On each side of a crane's hood, a removable sheet panel 1.9 mm thick, with screw heads 3.3 mm high, needs a frame that takes the knocks and scrapes of building sites. From the slewing axis, x forwards, and the ground, z up, the panel reaches from x −748 to −197. Its lower edge is at z 421; its upper edge climbs at 10° from z 691 in front to 788 at the rear, with 68 mm corners except in front below. The 4.76 mm hood wall behind has holes for M6 × 12 screws, put in from inside, at (−762, 520), (−762, 660), (−600, 780), (−330, 733), (−183, 620), (−300, 402) and (−620, 402). The frame must stay within x −800 to −150 and z 380 to 850. We need 300 a year.

What scrapes along the hood should meet thick steel first. The rim is 9.53 mm thick, while the panel with its screw heads stands only 5.2 mm off the wall, so both lie more than 4 mm below the rim's face.

I laser cut it in one piece from S235 plate. A frame bent from bar would need a joint and four accurate corners; here the corners cost nothing extra.

The band is 35 mm wide and leaves 2 mm all round the panel, enough for paint and for lifting it out. It follows the panel's 10° slope, with 105 mm outer corners and a small 5 mm one in front below.

Seven M6 threads go right through the plate. The screws come from inside the hood and grip 7.2 mm, so no screw head stands out to catch. As the holes are through and both faces are flat, the same piece turned over fits the other side.

The part in build123d (millimetres):

```python
"""Hood rim, drawn flat: x is the brief's x, y is the brief's z (height above the ground), and z is the plate's thickness."""

import math
from build123d import *

T10 = 9.53
RIM_REAR, RIM_FRONT, RIM_Z, RIM_TOP, RIM_SLOPE, RIM_WIDTH, RIM_RADIUS = -785, -160, 384, 722, 10, 35, 105
RIM_SCREWS = [(-762, 520), (-762, 660), (-600, 780), (-330, 733), (-183, 620), (-300, 402), (-620, 402)]


def rounded_corners(corners, radii):
    """For each corner of a polygon: where its arc starts, its middle and its end."""
    arcs = []
    for before, corner, after, r in zip(corners[-1:] + corners[:-1], corners, corners[1:] + corners[:1], radii):
        a, b = (before - corner).normalized(), (after - corner).normalized()
        half = math.acos(max(-1, min(1, a.dot(b)))) / 2
        if r and half < math.pi / 2 - 1e-4:
            arcs.append((corner + a * (r / math.tan(half)), corner + (a + b).normalized() * (r / math.sin(half) - r), corner + b * (r / math.tan(half))))
        else:
            arcs.append((corner, None, corner))
    return arcs


def outline(*corners, mode=Mode.ADD):
    """A polygon in the open sketch; a corner is (x, y) or (x, y, radius)."""
    arcs = rounded_corners([Vector(c[:2]) for c in corners], [c[2] if len(c) == 3 else 0 for c in corners])
    edges = []
    for (start, middle, end), (following, _, _) in zip(arcs, arcs[1:] + arcs[:1]):
        if middle is not None:
            edges.append(Edge.make_three_point_arc(start, middle, end))
        if (following - end).length > 1e-6:
            edges.append(Edge.make_line(end, following))
    add(Face(Wire(edges)), mode=mode)


def holes(d, points):
    with Locations(*points):
        Circle(d / 2, mode=Mode.SUBTRACT)


def rim_corners(inset):
    slope = math.radians(RIM_SLOPE)
    top = lambda x: RIM_TOP + (RIM_FRONT - x) * math.tan(slope) - inset / math.cos(slope)
    rear, front, radius = RIM_REAR + inset, RIM_FRONT - inset, RIM_RADIUS - inset
    return [(rear, RIM_Z + inset, radius), (front, RIM_Z + inset, 5), (front, top(front), radius), (rear, top(rear), radius)]


with BuildPart() as part:
    with BuildSketch():
        outline(*rim_corners(0))
        outline(*rim_corners(RIM_WIDTH), mode=Mode.SUBTRACT)
        holes(6, RIM_SCREWS)
    extrude(amount=T10)

result = part.part
```
